This is the magnet body of a spring-applied brake: six springs push the armature away, the coil pulls it back. Datum: pole face, distances rearward.

- Armature: steel, 50.4 outside, 15 bore, 0.2 mm in front of the face.
- Springs: 3.5 mm diameter, 22.5 N each at 12.2 mm length.
- Coil: 1540 turns on a bobbin 25.1 inside, 39.8 outside, 16.9 long. Hot and at low voltage it carries 0.226 A and must beat the springs over 0.33 mm.
- Coil plug: enters radially at 0°, 1.4 mm behind the face; the bobbin's holder for it is 6 mm wide.
- Three M2.5 screws at radius 23, at 60, 180 and 300°, enter 7.1 mm from the front.
- Housing: 51 mm bore, floor at 21.7. From it, M3 screws enter 5 mm at radius 22.7, at 90, 210 and 330°, and a 3 mm dowel enters 3 mm at 60°.
- Shaft: 13 mm, turning.

20,000 a year.

The yoke must carry flux well and hold a flat pole face, so I turn it from low-carbon S235 bar and grind the face.

A groove from 25 to 40 mm diameter, 18 mm deep, takes the bobbin. The floor behind it is 3.7 mm thick: π × 25 × 3.7 = 291 mm², close to the inner pole's 337 mm². With 0.226 × 1540 = 348 ampere-turns over two 0.33 mm gaps, the pull is about 143 N before losses in the iron, against 135 N of springs. That margin is thin and has to be tested.

The spring pockets, 3.7 mm wide and 12 deep, sit at radius 22.7, the middle of the outer pole. They leave about 0.9 mm on either side. At three angles they face the rear M3 threads, with 1.7 mm of steel between.

The outside is 50.9 mm, to slide into the housing. A slot 6.6 mm wide and 3 deep lets the plug in, and the dowel's hole keeps that slot facing its window.

The model, in OpenSCAD:

```openscad
// Brake yoke.

$fn = 192;
eps = 0.01;

TAP_DRILL = [[2, 1.6], [2.5, 2.05], [3, 2.5]];
DRILL_PAST = 1.5;
DRILL_POINT = 140;
BRAKE_BORE = 51;
BRAKE_PLAY = 0.1;
YOKE_L = 21.7;
YOKE_ID = 14;
GROOVE_ID = 25;
GROOVE_OD = 40;
GROOVE_DEPTH = 18;
LEAD_SLOT_W = 6.6;
LEAD_SLOT_DEPTH = 3;
SPRING_R = 22.7;
SPRING_POCKET = 3.7;
SPRING_DEPTH = 12;
SPRING_ANGLES = [30:60:330];
SPACER_R = 23;
SPACER_TAP = 8;
SPACER_ANGLES = [60, 180, 300];
YOKE_TAP = 6;
YOKE_ANGLES = [90, 210, 330];
YOKE_PIN_D = 3;
YOKE_PIN_DEPTH = 3.5;
YOKE_PIN_PLAY = 0.1;
YOKE_PIN_ANGLE = 60;

YOKE_D = BRAKE_BORE - BRAKE_PLAY;
YOKE_EDGE = 0.8;

function point_of(d) = d / 2 / tan(DRILL_POINT / 2);

module polar(radius, angle) {
    rotate(angle) translate([radius, 0, 0]) children();
}

module circle_of(radius, angles) {
    for (angle = angles) polar(radius, angle) children();
}

// A solid revolved about Z, from [diameter, z] corners.
module revolved(points) {
    rotate_extrude() polygon([for (p = points) [p[0] / 2, p[1]]]);
}

// A blind thread below z = 0, with the tap drill's run-on and point.
module tapped_hole(size, depth) {
    core = lookup(size, TAP_DRILL);
    end = -depth - DRILL_PAST;
    revolved([
        [0, eps], [size, eps], [size, -depth], [core, -depth],
        [core, end], [0, end - point_of(core)]
    ]);
}

difference() {
    revolved([
        [YOKE_ID, 0], [GROOVE_ID, 0],
        [GROOVE_ID, GROOVE_DEPTH], [GROOVE_OD, GROOVE_DEPTH],
        [GROOVE_OD, 0], [YOKE_D, 0],
        [YOKE_D, YOKE_L - YOKE_EDGE], [YOKE_D - 2 * YOKE_EDGE, YOKE_L],
        [YOKE_ID, YOKE_L]
    ]);

    circle_of(SPRING_R, SPRING_ANGLES)
        translate([0, 0, -eps])
            cylinder(d = SPRING_POCKET, h = SPRING_DEPTH + eps);
    circle_of(SPACER_R, SPACER_ANGLES)
        mirror([0, 0, 1]) tapped_hole(2.5, SPACER_TAP);

    translate([0, 0, YOKE_L])
        circle_of(SPRING_R, YOKE_ANGLES) tapped_hole(3, YOKE_TAP);
    polar(SPRING_R, YOKE_PIN_ANGLE)
        translate([0, 0, YOKE_L - YOKE_PIN_DEPTH])
            cylinder(d = YOKE_PIN_D + YOKE_PIN_PLAY, h = YOKE_PIN_DEPTH + eps);

    // Slot for the bobbin's fork and the coil plug
    translate([SPRING_R - 5, -LEAD_SLOT_W / 2, -eps])
        cube([10, LEAD_SLOT_W, LEAD_SLOT_DEPTH + eps]);
}
```
